This part joins a servomotor to a long, thin drive tube in a robot's forearm. It must be able to pass 1.1 Nm steadily and 3.3 Nm at peaks, in both directions, at up to 5,500 rpm and without play. All positions are from the motor's flange. The shaft is 30 mm long and 14 mm across, but for a 15 mm shoulder that ends at 5 mm, with a 5 × 5 × 20 mm key centred at 17 mm. The tube, 11.97 mm outside and 8 mm inside, begins at 31 mm on the same axis. From 27 mm on, everything lies inside the 25 mm bore of a pulley that turns at its own speed, and at 45 mm that pulley's tube blocks the way. Motor, coupling and tube are joined on the bench and slid in together. We build 400 a year.

The 25 mm bore decides the shape. The front 20 mm are 23.5 mm across, which leaves 0.75 mm all round. The rear 18 mm, in the open, are 30 mm across and give a set screw enough thread. The part reaches from 5 to 43 mm, 2 mm short of the tube ahead.

It is turned from C45 bar. A 14.02 mm bore takes the shaft and a 12 mm bore the last 12 mm of the tube. The keyway is broached through the full length, because the broach has to come out at the far end. It still leaves 2.1 mm of wall at its corners in the thin part.

An M5 set screw bears on the key and takes up its play. A 3 mm spring pin crosses coupling and tube. At 3.3 Nm it carries 3.3 / 0.012 = 275 N at each side of the tube, which is light work for it. The pin lies at right angles to the keyway, where the wall is whole.

CAD program (FreeCAD, mm):

```python
"""Coupling. The motor's flange lies at z = -172, and its shaft points toward +z."""

import FreeCAD as App
import Part
from FreeCAD import Vector

EDGE = 0.4  # chamfer on turned edges
WRIST_MOTOR_SHAFT = 14
KEY_W, KEY_SUNK = 5, 3
B6701_BORE = 12
INNER_TUBE_START = -141
COUPLING_START, COUPLING_SHOULDER, COUPLING_END = -167, -149, -129
COUPLING_R, COUPLING_NECK_R = 30 / 2, 23.5 / 2
COUPLING_SHAFT_R, COUPLING_TUBE_R = 14.02 / 2, B6701_BORE / 2
COUPLING_SET_TAP_D, COUPLING_SET_TAP_DEPTH, COUPLING_SET_TAP_Z = 5, 6, -156
COUPLING_PIN_X = -135
COUPLING_PIN_D = 3

# half section (radius, height)
outer = [
    (COUPLING_R - EDGE, COUPLING_START),
    (COUPLING_R, COUPLING_START + EDGE),
    (COUPLING_R, COUPLING_SHOULDER - EDGE),
    (COUPLING_R - EDGE, COUPLING_SHOULDER),
    (COUPLING_NECK_R, COUPLING_SHOULDER),
    (COUPLING_NECK_R, COUPLING_END - EDGE),
    (COUPLING_NECK_R - EDGE, COUPLING_END),
]
inner = [
    (COUPLING_SHAFT_R + EDGE, COUPLING_START),
    (COUPLING_SHAFT_R, COUPLING_START + EDGE),
    (COUPLING_SHAFT_R, INNER_TUBE_START),
    (COUPLING_TUBE_R + EDGE, INNER_TUBE_START),
    (COUPLING_TUBE_R, INNER_TUBE_START + EDGE),
    (COUPLING_TUBE_R, COUPLING_END - EDGE),
    (COUPLING_TUBE_R + EDGE, COUPLING_END),
]
points = [Vector(r, 0, z) for r, z in outer + inner[::-1]]
half_section = Part.Face(Part.makePolygon(points + points[:1]))
part = half_section.revolve(Vector(0, 0, 0), Vector(0, 0, 1), 360)

# pin hole through both walls
pin_hole = Part.makeCylinder(
    COUPLING_PIN_D / 2,
    2 * COUPLING_NECK_R + 2,
    Vector(0, -COUPLING_NECK_R - 1, COUPLING_PIN_X),
    Vector(0, 1, 0),
)

# set screw hole, from outside into the keyway
set_tap = Part.makeCylinder(
    COUPLING_SET_TAP_D / 2,
    COUPLING_SET_TAP_DEPTH + 2,
    Vector(COUPLING_R + 1, 0, COUPLING_SET_TAP_Z),
    Vector(-1, 0, 0),
)

keyway_top = round(WRIST_MOTOR_SHAFT / 2 + KEY_W - KEY_SUNK + 0.3, 2)
keyway_width = KEY_W + 0.02
keyway = Part.makeBox(
    keyway_top,
    keyway_width,
    COUPLING_END - COUPLING_START,
    Vector(0, -keyway_width / 2, COUPLING_START),
)

result = part.cut(pin_hole).cut(set_tap).cut(keyway).removeSplitter()
Part.show(result)
```
